This frame carries a film camera's mounting plate and tilts it, by hand, from level to 60 degrees up. Datum: the hinge's axis at the rear; distances ahead of it, mm.

- Camera plate: 3 thick, 57.4 wide, from 2.2 behind to 111.2 ahead, underside 4 above the axis. Its rear 12 mm narrows to 46.6. A notch 15.4 wide runs in from the rear edge to 17.5 ahead. M2.5 screws at 6.6 and 45.1 ahead, 19.2 each side of the middle. It must sit flush.
- Hinge brackets outside, reaching 4 ahead of the axis, with M3 screws pointing inward; their bushes bear on faces 49 apart.
- Two stays inside the frame, 5 thick, 7 wide (8.2 at the clamp screw), 71.8 long, pivoted 32.5 ahead and 10 below. Their M4 screws clamp the frame's sides.
- Fixed rails under both sides, as far as 91.5 ahead, reach to 6.5 below the axis.
- Load: 2 kg camera at 2.1 g, 50 to 101 ahead.
- 300 a year.

Threads, a flush recess and sliding clamps in one stiff piece point to milling from a block of 6061-T6.

The sides are 5.5 mm wide and reach 10 mm below the plate, which leaves 0.5 mm over the fixed rails. With the camera 52 mm ahead and the clamps 103.7 mm ahead, each side bends with 41 × 52 × 52 / 104 / 2 = 530 N mm. Over 5.5 × 10² / 6 = 92 mm³ that is 6 MPa.

The recess is 3 mm deep with 0.1 mm of play, inside a rim 1.1 to 2.2 mm thick. A block in the rear bar fills the plate's notch and locates it. Two of the M2.5 threads are in that bar and two in ears, cut to 5.5 mm deep so the stays pass beneath.

The clamp slots run 1 mm below the axis, at half the side's depth. The stays put the screw 103.7 mm ahead at level and 71.8 mm at 60 degrees, so the slot's ends are the stops. Near level the screw moves only 14 mm per radian, so 0.1 mm of play at the slot's end lowers the frame by 0.1 / 14 × 91.5 = 0.65 mm at the rails' front ends. It may then rest on the rails first, which does no harm. At the rear the frame narrows to 49 mm between the brackets, with M3 threads 9 mm deep.

CAD program (CadQuery, mm):

```python
"""Tilt frame. z from the underside of the camera plate; the hinge's axis is at y = 18.5, z = -4, and ahead is -y.

The Z_ constants, HINGE_Z and the stays' heights count from the ground under the craft.
"""

import cadquery as cq
from math import cos, hypot, radians, sin, sqrt

PLATE = 3
POST_L, GRIP = 20, 0.15
BAY = POST_L + GRIP
LEG = 80
Z_FLOOR = LEG + PLATE
Z_ROOF = Z_FLOOR + BAY
Z_DECK = Z_ROOF + PLATE
M4_CLEAR = 4.3
DAMPER_FLANGE = 1
DAMPER_POST = 15
GEL_H = 4.5
Z_POST = Z_DECK + GEL_H + DAMPER_FLANGE
Z_BASE = Z_POST + DAMPER_POST + PLATE  # top of the plate that carries the fixed rails
FRAME_HALF, FRAME_INNER, FRAME_Y, FRAME_H, FRAME_RIM = 30, 24.5, (-95, 22), 10, 1.2
Z_TABLE = Z_BASE + 19  # underside of the camera plate
HINGE_Y, HINGE_Z, HINGE_TAP = 18.5, Z_TABLE - 4, 9
FRAME_NOTCH_Y, FRAME_BAR_Y, FRAME_BLOCK_Y, TONGUE = 13.8, 7, 8.6, (15.4, 1)
EAR_R, EAR_H = 3.7, 5.5
STAY_FOOT, STAY_HEAD = (-14, Z_BASE + 5), (-85.2, Z_TABLE - 5)
STAY_L = hypot(STAY_HEAD[0] - STAY_FOOT[0], STAY_HEAD[1] - STAY_FOOT[1])
TILT = 60
TABLE_SCREW_X, TABLE_SCREW_Y = 19.2, (11.9, -26.6)


def pair(*points):
    """The points and their twins across the middle plane."""
    return [(side * p[0], *p[1:]) for p in points for side in ((1, -1) if p[0] else (1,))]


def closed(half):
    """An outline from its right half."""
    return [*half, *[(-x, y) for x, y in reversed(half) if x], half[0]]


def clamp_reach(tilt):
    """How far the stay's head lies ahead of the hinge, along the frame, at that tilt."""
    y, z, a = HINGE_Y - STAY_FOOT[0], STAY_FOOT[1] - HINGE_Z, radians(tilt)
    along, across = y * cos(a) + z * sin(a), z * cos(a) - y * sin(a)
    return along + sqrt(STAY_L**2 - (STAY_HEAD[1] - HINGE_Z - across) ** 2)


TABLE_SCREWS = pair(*[(TABLE_SCREW_X, y) for y in TABLE_SCREW_Y])


def table_outline(play=0.0):
    """The camera plate's edge, or with play the frame's recess for it."""
    half, back = FRAME_HALF - FRAME_RIM - 0.1 + play, FRAME_Y[1] - FRAME_RIM - 0.1 + play
    front, notch, block, tongue = FRAME_Y[0] + 2.3 - play, FRAME_INNER - FRAME_RIM + play, FRAME_BLOCK_Y + play, TONGUE[0] / 2 - play
    points = closed([(half, front), (half, block), (notch, block), (notch, back), (tongue, back), (tongue, TONGUE[1] + play)])
    return cq.Sketch().polygon(points).vertices().fillet(1.7)


def frame_outline():
    points = closed([(FRAME_HALF, FRAME_Y[0]), (FRAME_HALF, FRAME_NOTCH_Y), (FRAME_INNER, FRAME_NOTCH_Y), (FRAME_INNER, FRAME_Y[1])])
    return cq.Sketch().polygon(points).vertices("<Y").fillet(0.8)


def frame_window():
    front, tongue = FRAME_Y[0] + 3.5, TONGUE[0] / 2 + 1.5
    ear = TABLE_SCREW_Y[1]
    points = closed([(FRAME_INNER, front), (FRAME_INNER, ear - EAR_R), (TABLE_SCREW_X - EAR_R, ear - EAR_R), (TABLE_SCREW_X - EAR_R, ear + EAR_R),
                     (FRAME_INNER, ear + EAR_R), (FRAME_INNER, FRAME_BAR_Y), (tongue, FRAME_BAR_Y), (tongue, TONGUE[1] - 1.5)])
    return cq.Sketch().polygon(points).vertices().fillet(2.1)


outline, window, recess = frame_outline(), frame_window(), table_outline(0.1)
slot = [HINGE_Y - clamp_reach(tilt) for tilt in (0, TILT)]
bottom = cq.Workplane("XY", origin=(0, 0, -FRAME_H))
frame = (
    bottom.placeSketch(outline).extrude(FRAME_H + PLATE)
    .cut(cq.Workplane("XY", origin=(0, 0, -FRAME_H)).placeSketch(window).extrude(FRAME_H + PLATE))
    .cut(cq.Workplane("XY").placeSketch(recess).extrude(PLATE))
)

# the stays pass under the ears
frame = frame.cut(
    cq.Workplane("XY", origin=(0, TABLE_SCREW_Y[1], -EAR_H))
    .rect(2 * FRAME_INNER, 4 * EAR_R)
    .extrude(-FRAME_H)
)
frame = frame.cut(cq.Workplane("XY").pushPoints(TABLE_SCREWS).circle(2.5 / 2).extrude(-FRAME_H))
frame = frame.cut(
    cq.Workplane("YZ")
    .center(sum(slot) / 2, STAY_HEAD[1] - Z_TABLE)
    .slot2D(slot[1] - slot[0] - (M4_CLEAR - 4) + M4_CLEAR, M4_CLEAR)
    .extrude(FRAME_HALF, both=True)
)
for side in (1, -1):
    hinge = cq.Workplane("YZ", origin=(side * FRAME_INNER, HINGE_Y, HINGE_Z - Z_TABLE))
    frame = frame.cut(hinge.circle(3 / 2).extrude(-side * HINGE_TAP))
    hinge = cq.Workplane("YZ", origin=(side * FRAME_INNER, HINGE_Y, HINGE_Z - Z_TABLE))
    frame = frame.cut(hinge.circle(2.5 / 2).extrude(-side * (HINGE_TAP + 2)))

result = frame
```
